- Housing of a small three-finger air gripper: carries fingers, pistons and springs, and leads air at 6 bar, 8 at most, to the pistons.
- Datum: gripper axis and underside. Everything repeats at 120°.
- Fingers: levers 3.9 thick, hub radius 2.8, on 2 mm pins 8.7 from the axis, 7.7 up. Closed, each heel needs a stop 5.8 from the axis at the underside.
- Pistons: radial, 19.1 up, 8.4 across, 5 long, stroke 2.4, for an 8.5 bore. O-ring groove 1 to 2.3 from the back.
- Springs: radial, 3.2 up, 3.7 across, 8 long, outer ends 9.4 from the axis.
- Top: M10 x 1 stem for two 4 mm nuts and a 5 mm bracket.
- M5 fittings with 8 mm washers, on top and on a side clear of the fingers.
- Worst load: 280 N outward on one pin.
- 1,000 a year.

Six flats suit this job: three for fingers, one for the side port. So I mill the body from hexagon bar, 6061-T6, indexing it by 120°, and turn the stem.

The bore floors can't come closer to the axis than 2.45 mm or they meet. At 2.7 mm a 0.43 mm wall remains, with the same pressure on both sides. Piston and stroke then end at 10.1 mm, inside the face of a 21 mm hexagon.

Each slot is 4 mm wide. Its floor lies 5.8 mm from the axis at the pivot and below, where it is also the heel's stop, but 8.5 mm at the bore. The O-ring groove reaches 7.4 mm at full stroke and stays in unbroken bore, which ends at 7.7 mm. A relief bevels the slot's edges where the ring passes at assembly.

A 3 mm drilling down the stem joins both ports to 2 mm feed holes. The stem is 16 mm long: 1.5 of run-out, two nuts and the bracket take 14.5.

CAD program (CadQuery, mm):

```python
"""Body."""

import cadquery as cq
from math import cos, radians, sin, tan

FINGER_ANGLES = (90, 210, 330)  # round the body, from +X
PIVOT_R = 8.7  # from the body's axis
PIVOT_Z = 7.7  # above the body's underside
TAIL_ARM = 11.4  # pivot to the cylinder's axis
SPRING_ARM = 4.5  # pivot down to the spring's axis
LEAD_IN = 0.3  # the usual chamfer on holes, slots and ends
LEAD_ANGLE = 30  # to the axis, where a seal or a spring goes in
LEAD_SLOPE = tan(radians(LEAD_ANGLE))
BODY_AF = 21
BODY_H = 35
BODY_CORNER_R = 1.2
BODY_TOP_CHAMFER = 0.3
BODY_FOOT_R = 1
FACE_R = BODY_AF / 2
STEM_D = 10
STEM_L = 16
STEM_CHAMFER = 1
STEM_TOP = BODY_H + STEM_L
PORT_D, PORT_PITCH = 5, 0.8  # M5 pneumatic ports, ISO 261
PORT_DRILL_D = 4.2
PORT_FULL_L = 5  # of full thread; a tightened fitting enters 4.2
PORT_THREAD_L = PORT_FULL_L + 2.5 * PORT_PITCH  # with the tap's lead
PORT_DRILL_L = 8.5
DRILL_POINT = 140
SIDE_PORT_ANGLE = 270
SIDE_PORT_Z = BODY_H - 5
SEAT_D, SEAT_CHAMFER = 8.5, 0.2
SEAT_DEPTH = 1.8
SEAT_R = FACE_R - SEAT_DEPTH
GALLERY_D = 3  # down the axis from the top port to the cylinders
FEED_D = 2  # from the gallery into each cylinder
BORE_D = 8.5  # H7, fine bored from face to floor; the hard anodising closes it by 0.025
BORE_Z = PIVOT_Z + TAIL_ARM
BORE_FLOOR_R = 2.7
GALLERY_Z = BORE_Z - FEED_D / 2
SLOT_W = 4
SLOT_FLOOR_R = 5.8  # the closed finger's heel lands on it
SLOT_STEP_R = 8.5  # shallower at the bore, so that the working seal never meets the slot
SLOT_STEP_Z = 13.5
SLOT_CORNER_R = 1.6
RELIEF_D, RELIEF_DROP = 6, 1.7  # below the bore's axis: it bevels the slot's edges, so that the seal passes clear of them on its way in
RELIEF_RUNOUT = 1  # its cone below the slot's floor
POCKET_D = 3.9
RAMP_R, RAMP_DEPTH = 1.5, 0.8  # the pocket's lead-in
POCKET_FLOOR_R = 1.4
POCKET_Z = PIVOT_Z - SPRING_ARM
PIVOT_D = 2  # H7, in body and finger
SPOT_D = 2.6  # spot face where the pin enters the sloping face
SPOT_LEAD_D, SPOT_LEAD_POINT = 2.4, 118  # the lead-in, cut by a drill's point
SPOT_FLOOR = 6.8  # from the middle of the slot; the punch stops on it, with the pin flush


def face_plane(angle, r=FACE_R, z=0):
    """Parallel to the body's face at that angle: x across, y up the body, z outward."""
    c, s = cos(radians(angle)), sin(radians(angle))
    return cq.Plane(origin=(r * c, r * s, z), xDir=(-s, c, 0), normal=(c, s, 0))


def point_length(d, point=DRILL_POINT):
    return d / 2 / tan(radians(point / 2))


def turned(*points):
    """A solid of revolution about z, from its (radius, z) profile."""
    return cq.Workplane("XZ").polyline(points).close().revolve(360, (0, 0, 0), (0, 1, 0)).val()


def drilling(d, depth, thread_d=None, thread_l=0):
    """A drilled hole that runs down from z = 0, with its thread at the major diameter."""
    mouth = [(thread_d / 2, 0), (thread_d / 2, -thread_l), (d / 2, -thread_l)] if thread_d else [(d / 2, 0)]
    return turned((0, 0), *mouth, (d / 2, -depth), (0, -depth - point_length(d)))


def pocket_ramp():
    """A lead-in that runs down from z = 0 into the spring's pocket, on its -y side."""
    rim = cq.Wire.makeCircle(RAMP_R, cq.Vector(0, RAMP_R - POCKET_D / 2 - LEAD_IN, 0), cq.Vector(0, 0, 1))
    return cq.Solid.extrudeLinear(cq.Face.makeFromWires(rim), cq.Vector(0, RAMP_DEPTH * LEAD_SLOPE, -RAMP_DEPTH))


port = drilling(PORT_DRILL_D, PORT_DRILL_L, PORT_D, PORT_THREAD_L)
gallery = drilling(GALLERY_D, STEM_TOP - GALLERY_Z)
ramp = pocket_ramp()
seat = turned(
    (0, 0),
    (SEAT_D / 2 + SEAT_CHAMFER, 0),
    (SEAT_D / 2, -SEAT_CHAMFER),
    (SEAT_D / 2, -SEAT_DEPTH),
    (0, -SEAT_DEPTH),
)
bore = turned(
    (0, 0),
    (BORE_D / 2 + LEAD_IN * LEAD_SLOPE, 0),
    (BORE_D / 2, -LEAD_IN),
    (BORE_D / 2, BORE_FLOOR_R - FACE_R),
    (FEED_D / 2, BORE_FLOOR_R - FACE_R),
    (FEED_D / 2, -FACE_R),
    (0, -FACE_R),
)
relief = turned(
    (0, FACE_R - SLOT_STEP_R),
    (RELIEF_D / 2, FACE_R - SLOT_STEP_R),
    (RELIEF_D / 2, 0),
    (RELIEF_D / 2 - RELIEF_RUNOUT * LEAD_SLOPE, -RELIEF_RUNOUT),
    (0, -RELIEF_RUNOUT),
)
spot = turned(
    (0, -point_length(SPOT_LEAD_D, SPOT_LEAD_POINT)),
    (SPOT_LEAD_D / 2, 0),
    (SPOT_D / 2, 0),
    (SPOT_D / 2, FACE_R),
    (0, FACE_R),
)
slot_outline = cq.Sketch().rect(SLOT_W, 2 * SLOT_STEP_Z).vertices().fillet(SLOT_CORNER_R)

# Hexagon and mounting stem
body = (
    cq.Workplane("XY")
    .polygon(6, BODY_AF / cos(radians(30)))
    .extrude(BODY_H)
    .edges("|Z")
    .fillet(BODY_CORNER_R)
)
body = body.faces("<Z").edges().fillet(BODY_FOOT_R)
body = body.faces(">Z").edges().chamfer(BODY_TOP_CHAMFER)
body = body.union(cq.Workplane("XY", origin=(0, 0, BODY_H)).circle(STEM_D / 2).extrude(STEM_L))
body = body.faces(">Z").edges().chamfer(STEM_CHAMFER)

# Top port and gallery; side port in its seat
top = cq.Location((0, 0, STEM_TOP))
body = body.cut(port.moved(top)).cut(gallery.moved(top))
body = body.cut(seat.moved(cq.Location(face_plane(SIDE_PORT_ANGLE, z=SIDE_PORT_Z))))
body = body.cut(port.moved(cq.Location(face_plane(SIDE_PORT_ANGLE, SEAT_R, SIDE_PORT_Z))))

for angle in FINGER_ANGLES:
    # Cylinder: bore, lead-in and feed hole
    body = body.cut(bore.moved(cq.Location(face_plane(angle, z=BORE_Z))))

    # Finger slot: shallow up to the bore, deep round the pivot, lead-in on both edges
    shallow = (
        cq.Workplane("XY")
        .transformed(rotate=(0, 0, angle))
        .polyline(
            [
                (SLOT_STEP_R, -SLOT_W / 2),
                (FACE_R - LEAD_IN, -SLOT_W / 2),
                (FACE_R, -SLOT_W / 2 - LEAD_IN),
                (FACE_R, SLOT_W / 2 + LEAD_IN),
                (FACE_R - LEAD_IN, SLOT_W / 2),
                (SLOT_STEP_R, SLOT_W / 2),
            ]
        )
        .close()
        .extrude(BORE_Z)
    )
    deep = cq.Workplane(face_plane(angle)).placeSketch(slot_outline).extrude(SLOT_FLOOR_R - FACE_R)
    body = body.cut(shallow).cut(deep)

    # Relief for the seal where slot and bore meet
    body = body.cut(relief.moved(cq.Location(face_plane(angle, SLOT_STEP_R, BORE_Z - RELIEF_DROP))))

    # Spring pocket: the slot's flanks lead the spring in from the sides, two ramps from above and below
    pocket = face_plane(angle, SLOT_FLOOR_R, POCKET_Z)
    body = body.cut(cq.Workplane(pocket).circle(POCKET_D / 2).extrude(POCKET_FLOOR_R - SLOT_FLOOR_R))
    for turn in (0, 180):
        body = body.cut(ramp.moved(cq.Location(pocket) * cq.Location((0, 0, 0), (0, 0, 1), turn)))

    # Pin hole with its spot face and lead-in
    pivot = cq.Location(face_plane(angle, PIVOT_R, PIVOT_Z)) * cq.Location((0, 0, 0), (0, 1, 0), 90)
    body = body.cut(cq.Workplane(cq.Plane(pivot)).circle(PIVOT_D / 2).extrude(BODY_AF / 2, both=True))
    body = body.cut(spot.moved(pivot * cq.Location((0, 0, SPOT_FLOOR))))

result = body
```
